One small cross pin drives both fingers of an air gripper, and any play in it shows several times larger at the jaws.

- It passes through a rod end 3.0 mm thick with a 3.00 mm hole.
- On each side it carries a hardened roller, 3.00 mm bore and 2.6 long, that must turn freely.
- Each roller is loaded with 36 N, 1.3 mm from the rod's face, 180 times a minute.
- It goes in from one side and is held on the other by a DIN 6799 clip, size 2.3, which is 0.6 thick.
- There is room for 8 mm each side of the rod's middle.
- Yearly need: 1,000.

Fit matters more than strength. The shank is ground to 2.98 mm, for 0.02 mm of play in rod and rollers. Bending is slight: 36 × 1.3 = 47 N mm gives 18 MPa. The rollers rub on it all day, though, so it is 100Cr6, turned and grooved, then hardened and ground.

A head of 4.5 mm, 0.8 thick, stops one roller. From head to clip groove is 8.4 mm: 3.0 of rod, two rollers of 2.6, and 0.2 so that they stay free. The groove is 2.3 mm in diameter and 0.65 wide for the 0.6 mm clip, with 1 mm of pin left beyond it. That makes 10.85 mm overall. A 0.3 mm chamfer leads the end through the rollers.

The model, in FreeCAD:

```python
"""Centre pin. Z runs from the head's outer face to the clip's end; the rod's middle is at Z = 5."""

import FreeCAD as App
import Part
from FreeCAD import Vector

EDGE = 0.3
CENTRE_BORE, LINK_PLAY = 3, 0.02  # ground fits of pin and rollers keep the fingers in step
CENTRE_PIN_D = CENTRE_BORE - LINK_PLAY
CENTRE_ROLLER_L = 2.6
PIN_HEAD_D, PIN_HEAD_L = 4.5, 0.8
CLIP_GROOVE_D = 2.3
CLIP_GROOVE_W = 0.65
PIN_TAIL = 1
TONGUE_T = 3
PIN_END_PLAY = 0.2
PIN_GRIP = TONGUE_T + 2 * CENTRE_ROLLER_L + PIN_END_PLAY
CENTRE_PIN_L = PIN_HEAD_L + PIN_GRIP + CLIP_GROOVE_W + PIN_TAIL


def groove(shape, inner, outer, z, width):
    """Cuts a square groove between two diameters."""
    base = Vector(0, 0, z)
    ring = Part.makeCylinder(outer / 2, width, base).cut(Part.makeCylinder(inner / 2, width, base))
    return shape.cut(ring)


pin = Part.makeCylinder(PIN_HEAD_D / 2, PIN_HEAD_L)
pin = pin.fuse(Part.makeCylinder(CENTRE_PIN_D / 2, CENTRE_PIN_L)).removeSplitter()
pin = pin.makeChamfer(EDGE, [e for e in pin.Edges if e.BoundBox.ZMin > CENTRE_PIN_L - 0.01])
pin = groove(pin, CLIP_GROOVE_D, PIN_HEAD_D, PIN_HEAD_L + PIN_GRIP, CLIP_GROOVE_W)

result = pin
Part.show(result)
```
